The tail of an indoor robot needs a lower cover round its battery opening. Battery, charging socket and fuses lie just behind it, so it must not feed a fire. 500 a year; no structural load.

From the middle line (x), rearward from 15 ahead of the drive wheels' axle (y) and from the floor (z), in mm:
- Base plate underside at z 70: M4 threads at x ±52, y 226, reached from below; 4.5 holes at x ±182, y 220, reached from above.
- Hatch: 164 wide from z 69 up, with wings out to x ±158 from z 86 up. The wing tips need support from behind.
- Floor sensors look down at x ±88, y 224.
- Castors swivel within 49 of x ±145, y 198, up to z 50.
- The deck cover above falls 11 degrees rearward; its lower edge is at about z 129 at y 261.
- White side covers reach inward to x ±168. Their rear edge leans forward, from y 214 at z 30 to y 210 at z 129.
- Limits: y 275, and 20 above the floor.

Flame-retardant ABS answers the fire risk and still moulds into a curved 3 mm shell. The tool opens downward, and the bowl narrows toward the floor, so it releases.

Two kinds of fixing follow from the access given. Near the middle, two drafted wells bring M4 screws up to the base plate from below. At the sides, two tall bosses stand under the plate and take thread-forming screws from above. These bosses are cored from below, because solid columns would sink and cool slowly. Thin ribs tie them to the shell.

The hatch opening is cut with a 0.4 mm seam. Small ledges behind its outer ends carry the wing tips, so a push on the hatch doesn't bend them inward.

Two 18 mm holes serve the floor sensors, and the castors' swivel spaces are cut away. The gate is on the lowest face.

The model, in FreeCAD:

```python
"""Rear cover."""

import math
import FreeCAD as App
import Part
from FreeCAD import Vector

WALL = 3  # moulded covers
SEAM, DRAFT = 0.4, 0.8
EDGE = 243  # where white meets dark
SKIRT_Z = 30
DECK_Z, DECK_SLOPE = 212, 11  # at y = 0; it falls to the rear
TAIL = 261
BOW_R, CORNER_R = 640, 45  # tail, seen from above
BOWL_Z, BOWL_R, CHIN_R = 115, 85, 20  # bumper and rear cover
BROW_R = 32  # upper edge of nose and tail
HAUNCH_R, HAUNCH_Y = 44, 208  # side cover: round the tail
SIDE_FOOT_X = 168
HATCH_W, HATCH_Z, HATCH_TOP = 164, 69, 148
WING_X, WING_Z, WING_LEDGE = 158, 86, 4  # the hatch's wings, which open the way to the fuses
BASE_Z = 70
CASTORS, CASTOR_SWEEP = [(145, 198), (-145, 198)], 49
TAIL_SCREWS, TAIL_BOSSES = [(52, 226), (-52, 226)], [(182, 220), (-182, 220)]
CLIFFS = [(88, 224), (-88, 224)]  # floor sensors, behind
CASTOR_D = 50  # wheel diameter
DECK = App.Placement(Vector(0, 0, DECK_Z), App.Rotation(Vector(1, 0, 0), -DECK_SLOPE))
SIDES = (1, -1)  # the robot's left, then its right


def sind(a):
    return math.sin(math.radians(a))


def cosd(a):
    return math.cos(math.radians(a))


def tand(a):
    return math.tan(math.radians(a))


def below(piece, points, z):
    """Copies of the piece, hanging upside down from z."""
    hanging = piece.rotated(Vector(0, 0, 0), Vector(1, 0, 0), 180)
    return [hanging.translated(Vector(x, y, z)) for x, y in points]


def outline(*corners):
    """A face through corners (point, radius)."""
    bends = []
    for i, (p, r) in enumerate(corners):
        u = (corners[i - 1][0] - p).normalize()
        v = (corners[(i + 1) % len(corners)][0] - p).normalize()
        angle = u.getAngle(v) / 2
        reach = r / math.tan(angle)
        middle = p + (u + v).normalize() * (r / math.sin(angle) - r)
        bends.append((p + u * reach, middle, p + v * reach))
    edges = []
    for i, (start, middle, end) in enumerate(bends):
        edges.append(Part.LineSegment(bends[i - 1][2], start).toShape())
        if corners[i][1] > 0:
            edges.append(Part.Arc(start, middle, end).toShape())
    return Part.Face(Part.Wire(edges))


def symmetric(y, *corners):
    """An upright face at this depth, from the corners (x, z, radius) of its +x half."""
    corners = [*corners, *[(-x, z, r) for x, z, r in reversed(corners)]]
    return outline(*[(Vector(x, y, z), r) for x, z, r in corners])


def block(x, y, z, width, depth, height, taper):
    """A tapered block on a rectangle centred on (x, y, z); a negative height goes down."""
    wires = []
    for h in (0, height):
        a = width / 2 - abs(h) * tand(taper)
        b = depth / 2 - abs(h) * tand(taper)
        wires.append(Part.makePolygon([
            Vector(x + i * a, y + j * b, z + h)
            for i, j in ((-1, -1), (1, -1), (1, 1), (-1, 1), (-1, -1))]))
    return Part.makeLoft(wires, True, True)


def bow(half, tip, back, crown, corner, z):
    """A plan with straight sides and a bowed end at y = tip."""
    x, hub = half - corner, tip - crown
    y = hub + math.sqrt((crown - corner)**2 - x**2)
    turn = math.atan2(y - hub, x)
    right = [Vector(half, back, z)]
    right += [Vector(x + corner * math.cos(a), y + corner * math.sin(a), z) for a in (0, turn / 2, turn)]
    left = [Vector(-p.x, p.y, p.z) for p in right]
    return Part.Wire([
        Part.LineSegment(left[0], right[0]).toShape(),
        Part.LineSegment(right[0], right[1]).toShape(),
        Part.Arc(right[1], right[2], right[3]).toShape(),
        Part.Arc(right[3], Vector(0, tip, z), left[3]).toShape(),
        Part.Arc(left[3], left[2], left[1]).toShape(),
        Part.LineSegment(left[1], left[0]).toShape(),
    ])


def side_outline(x, grow=0.0):
    """The rear of the white side, seen along the axles."""
    rim = WALL + SEAM - grow
    top = DECK_Z - rim / cosd(DECK_SLOPE)
    rear = HAUNCH_Y + grow
    return outline(
        (Vector(x, 0, -20), 0),
        (Vector(x, rear + 8, -20), 0),
        (Vector(x, rear, top - rear * tand(DECK_SLOPE)), HAUNCH_R + grow),
        (Vector(x, 0, top), 0))


def side_rooms(x, play=SEAM - 0.1):
    """What the dark covers leave free for the white ones, outward from x."""
    return [side_outline(s * x, play).extrude(Vector(s * 100, 0, 0)) for s in SIDES]


def screw_boss(height):
    """For a 3.5 thread-forming screw; its free end lies on z = 0."""
    boss = Part.makeCone(3.6, 3.6 + height * tand(0.7), height)
    return boss.cut(Part.makeCone(1.45, 1.45 - (height - 2) * tand(0.6), height - 2))


def well(t, depth, draft):
    """A sunk seat for an M4 screw, open toward +z. The floor's underside lies on z = 0."""
    r = 5.5 + t * (1 - sind(draft)) / cosd(draft)
    return Part.makeCone(r, r + depth * tand(draft), depth, Vector(0, 0, WALL - t))


def bowl_form(t, tip):
    """The lower hull toward +y."""
    def level(a):
        return bow(
            EDGE - BOWL_R + (BOWL_R - t) * cosd(a), tip - CHIN_R + (CHIN_R - t) * cosd(a), 60,
            BOW_R, CORNER_R - t, BOWL_Z - (BOWL_R - t) * sind(a))

    levels = [level(a) for a in range(3, 84, 10)]
    rim = bow(EDGE + 0.6 - t, tip + 0.7 - t, 60, BOW_R, CORNER_R - t, BOWL_Z + 45)
    bowl = Part.makeLoft(levels, True, False, False, 8)
    return bowl.fuse(Part.makeLoft([levels[0], rim], True, True)).removeSplitter()


def castor_rooms():
    """Where the castors swivel"""
    room = Part.makeCone(CASTOR_SWEEP + 1, CASTOR_SWEEP, 32).fuse(
        Part.makeCone(CASTOR_SWEEP, CASTOR_SWEEP - 11, CASTOR_D - 32, Vector(0, 0, 32)))
    return [room.translated(Vector(x, y, 0)) for x, y in CASTORS]


def tail_form(t):
    return bowl_form(t, TAIL).cut(below(well(t, 50, 2), TAIL_SCREWS, BASE_Z))


def hatch_room(play):
    half = HATCH_W / 2 + play
    face = symmetric(TAIL + 10, (half, HATCH_Z - play, 4), (half + 1, 128, 0), (half, HATCH_TOP + play, 4))
    return face.extrude(Vector(0, -36, 0))


def wing_room(play):
    face = symmetric(TAIL + 10, (WING_X + play, WING_Z - play, 6), (WING_X + 1 + play, HATCH_TOP, 0))
    return face.extrude(Vector(0, -44, 0))


def hatch_plan(t, taper=0):
    """The bow of the hatch, as a full round"""
    r = BOW_R - t
    return Part.makeCone(r, r - 220 * tand(taper), 220, Vector(0, TAIL - BOW_R, 0))


def wing_ledges(form):
    """The tips of the hatch's wings lie on these"""
    left, right = [
        block(s * WING_X, TAIL - 25, BASE_Z - 15, 2 * WING_LEDGE + 2, 40, 70, DRAFT) for s in SIDES]
    ledges = left.fuse(right).common(form)
    return ledges.cut([hatch_plan(WALL + 3.5, -0.7), wing_room(SEAM).cut(hatch_plan(WALL - 1, 0.7))])


def boss_cores():
    """The rear cover's tall bosses are hollow from below"""
    return [Part.makeCone(2.9, 2.2, BASE_Z - 12, Vector(x, y, 0)) for x, y in TAIL_BOSSES]


mid_form = tail_form(WALL / 2)

bosses = below(screw_boss(BASE_Z - SKIRT_Z), TAIL_BOSSES, BASE_Z)
ribs = [block(x, y + 9, BASE_Z - 1, 1.6, 12, SKIRT_Z - BASE_Z, -0.5) for x, y in TAIL_BOSSES]
bosses = bosses[0].multiFuse(bosses[1:] + ribs).removeSplitter().common(mid_form)

cover = tail_form(0).cut(tail_form(WALL))
cover = cover.fuse(bosses).removeSplitter()
cover = cover.common(Part.makeBox(600, 100, 200, Vector(-300, HAUNCH_Y - 8, 0)))
over_deck = Part.makeBox(600, 400, 200, Vector(-300, 0, -BROW_R - SEAM))
cover = cover.cut(over_deck.transformed(DECK.toMatrix()))
for room in [*side_rooms(SIDE_FOOT_X - SEAM), hatch_room(SEAM), wing_room(SEAM), *castor_rooms(), *boss_cores()]:
    cover = cover.cut(room)
cover = cover.fuse(wing_ledges(mid_form)).removeSplitter()
for x, y in TAIL_SCREWS:
    cover = cover.cut(Part.makeCylinder(2.5, 3 * WALL, Vector(x, y, BASE_Z - 1.5 * WALL)))
for x, y in CLIFFS:  # the floor sensors look through these
    cover = cover.cut(Part.makeCylinder(9, 20, Vector(x, y, SKIRT_Z - 10)))

result = cover.removeSplitter()
Part.show(result)
```
